- Driven wheel body of a robotic lawn mower. Datum: the axle, and the wheel's mid-plane.
- Drive: a steel hexagon, 19 mm across flats, reaching from 23 to 1 mm inboard of the mid-plane. An M6 screw with an 18 mm washer holds the wheel on from outboard.
- A soft tread, 44 mm wide, is moulded onto the rim, from radius 86.5 mm to 100 mm.
- A cover, 168 mm across, snaps in from outboard. Its bead is 0.7 mm high, 15 mm outboard of the mid-plane.
- The cover has five windows, 72° apart, where the wheel's colour must show. Round each, the cover reaches from 12 to 17 mm outboard of the mid-plane. Corners of one, from the axle, seen from outboard: (29, −19.5), (63, −14), (61, −23), (37, −33).
- Torque 6 N m; the wheel carries up to half of the mower's 83 N.
- Mud, rain and sun. 40,000 a year.

The cover closes the outboard side, so the wheel can be an open dish: a 3 mm web at the inboard face, a rim about 3.5 mm thick, thinner where the cover sits, and five ribs, 20 mm high, from hub to rim. That moulds in polypropylene between two halves, all but the groove for the cover's bead, which has to strip off its core. At 0.7 mm deep it stretches the rim by only 0.8%, but a shoulder square to the draw wouldn't let go, and the mould half that fills the groove also holds the rim from outside. So the groove's outboard shoulder slopes at 45°, from 15.8 mm outboard of the mid-plane at the groove's bottom to 16.5 mm at its edge, behind which the cover's bead still catches by 0.65 mm. And the core first moves out 22 mm with the wheel, until the rim is free of the mould; only then is the wheel pushed off it.

The hexagon gets a socket 21 mm deep. At 6 N m each of the six half-flats takes about 270 N over 115 mm², or 2.4 N/mm² on average, which polypropylene stands. The socket's draft closes it to a snug 19 mm at its floor. The screw clamps that 3 mm floor.

Five hollow pillars rise into the cover's windows to show the colour. A low ridge round the middle of the rim carries the parting line, under the tread.

CAD program (FreeCAD, mm):

```python
"""Wheel. The axle is z, the mid-plane is z = 0, and +z points outboard."""

import math
import FreeCAD as App
import Part
from FreeCAD import Vector

TRACK = 322
WHEEL_W = 44
RIM_R = 86.5
SPOKES, DISH_Z = 5, 14
INLAY = [(29, -19.5, 2), (63, -14, 2), (61, -23, 3), (37, -33, 3)]
COUPLING_AF = 19
COUPLING_X = 138
COUPLING_L = 22

UP = Vector(0, 0, 1)


def grown(corners, grow=0.0):
    """Corners (x, y, radius), moved outward by grow and listed counterclockwise."""
    spots = [Vector(x, y, 0) for x, y, _ in corners]
    hand = math.copysign(1, sum(a.cross(b).z for a, b in zip(spots, spots[1:] + spots[:1])))
    moved = []
    for k, (x, y, radius) in enumerate(corners):
        come = (spots[k] - spots[k - 1]).normalize()
        go = (spots[(k + 1) % len(spots)] - spots[k]).normalize()
        out = Vector((come + go).y, -(come + go).x, 0) * (hand * grow / (1 + come.dot(go)))
        moved.append((x + out.x, y + out.y, max(radius + grow, 0.6)))
    return moved if hand > 0 else moved[::-1]


def pad(corners, root, tip, draft=1.0):
    """A solid on convex counterclockwise corners (x, y, radius), from the level root up to the level tip; it narrows by draft on the way."""
    slope = math.tan(math.radians(draft))
    shrink = (tip - root) * slope
    spots = [Vector(x, y, root) for x, y, _ in corners]
    columns, faces, bottom, top = [], [], [], []
    for k, corner in enumerate(corners):
        radius = corner[2]
        come = (spots[k] - spots[k - 1]).normalize()
        go = (spots[(k + 1) % len(spots)] - spots[k]).normalize()
        n1, n2 = Vector(come.y, -come.x, 0), Vector(go.y, -go.x, 0)
        out = (n1 + n2) * (1 / (1 + n1.dot(n2)))
        middle = (n1 + n2).normalize()
        centre = spots[k] - out * radius
        high = centre + UP * (tip - root)
        left, right = [centre + n1 * radius], [centre + n2 * radius]
        if radius > shrink:
            rest = radius - shrink
            left.append(high + n1 * rest)
            right.append(high + n2 * rest)
            top.append(Part.Arc(left[1], high + middle * rest, right[1]).toShape())
        else:
            if radius:  # the rounding runs out in a point, and the corner is sharp above it
                apex = centre + UP * (radius / slope)
                left.append(apex)
                right.append(apex)
            sharp = high + out * (radius - shrink)
            left.append(sharp)
            right.append(sharp)
        if radius:
            bottom.append(Part.Arc(left[0], centre + middle * radius, right[0]).toShape())
            side = Part.LineSegment(left[0], left[1]).toShape()
            faces.append(side.revolve(centre, UP, math.degrees(n1.getAngle(n2))))
        columns.append((left, right))

    for (_, a), (b, _) in zip(columns, columns[1:] + columns[:1]):
        faces.append(Part.Face(Part.makePolygon([a[0]] + b + a[::-1])))
        bottom.append(Part.LineSegment(a[0], b[0]).toShape())
        top.append(Part.LineSegment(a[-1], b[-1]).toShape())
    for edges in (bottom, top):
        faces.append(Part.Face(Part.Wire(Part.sortEdges(edges)[0])))
    return Part.makeSolid(Part.makeShell(faces))


def circle_of(radius, count, start=0):
    return [(radius * math.cos(a), radius * math.sin(a)) for a in (math.radians(start + 360 * k / count) for k in range(count))]


def hexagon(flats):
    return [(x, y, 0) for x, y in circle_of(flats / 2 / math.cos(math.radians(30)), 6)]


def bar(a, b, width):
    """The corners of a rib from a to b."""
    length = math.dist(a, b)
    dx, dy = (b[0] - a[0]) / length * width / 2, (b[1] - a[1]) / length * width / 2
    return [(a[0] + dy, a[1] - dx, 0), (b[0] + dy, b[1] - dx, 0), (b[0] - dy, b[1] + dx, 0), (a[0] - dy, a[1] + dx, 0)]


def inlays(grow, root, tip):
    inlay = pad(grown(INLAY, grow), root, tip)
    return [inlay.rotated(Vector(0, 0, 0), UP, 360 * k / SPOKES) for k in range(SPOKES)]


def rim_line():
    """The face on which the tread is moulded."""
    return [(RIM_R, -WHEEL_W / 2), (RIM_R + 0.4, -2.5), (RIM_R + 1.37, -1.2), (RIM_R + 1.4, 0), (RIM_R + 1.37, 1.2), (RIM_R + 0.4, 2.5), (RIM_R, WHEEL_W / 2)]


CAP_R, CAP_BEAD, CAP_BEAD_Z = 84, 0.7, 15

half, socket = WHEEL_W / 2, COUPLING_X + COUPLING_L - TRACK / 2

profile = [(0, -half), *rim_line(), (CAP_R + 0.6, half), (CAP_R + 0.1, half - 1.5), (CAP_R + 0.05, CAP_BEAD_Z + CAP_BEAD + 0.8), (CAP_R + CAP_BEAD + 0.05, CAP_BEAD_Z + 0.8), (CAP_R + CAP_BEAD + 0.05, CAP_BEAD_Z - 0.8),
           (CAP_R, CAP_BEAD_Z - 2.2), (CAP_R - 0.7, CAP_BEAD_Z - 2.2), (CAP_R - 1, -half + 3), (0, -half + 3)]  # the bead's groove slopes at 45 degrees outboard, to strip off its core
points = [Vector(r, 0, z) for r, z in profile]
rim = Part.Face(Part.makePolygon(points + points[:1])).revolve(Vector(0, 0, 0), UP, 360)
rim = rim.makeFillet(1.5, [e for e in rim.Edges if isinstance(e.Curve, Part.Circle) and abs(e.Curve.Center.z - (-half + 3)) < 1e-4])

hub = pad(hexagon(COUPLING_AF + 7), -half, socket + 3)
ribs = [pad(bar(a, b, 2.2), -half + 1, socket + 2, 0.5) for a, b in zip(circle_of(11, SPOKES, 8), circle_of(CAP_R, SPOKES, 8))]
wheel = rim.multiFuse([hub] + inlays(0.3, -half, DISH_Z + 3.5) + ribs).removeSplitter()

for pocket in inlays(-1.7, -half, DISH_Z + 1.5):
    wheel = wheel.cut(pocket)
wheel = wheel.cut(pad(hexagon(COUPLING_AF + 0.38), -half, socket, 0.5))
wheel = wheel.cut(Part.makeCylinder(6.6 / 2, 3, Vector(0, 0, socket)))

result = wheel.removeSplitter()
Part.show(result)
```
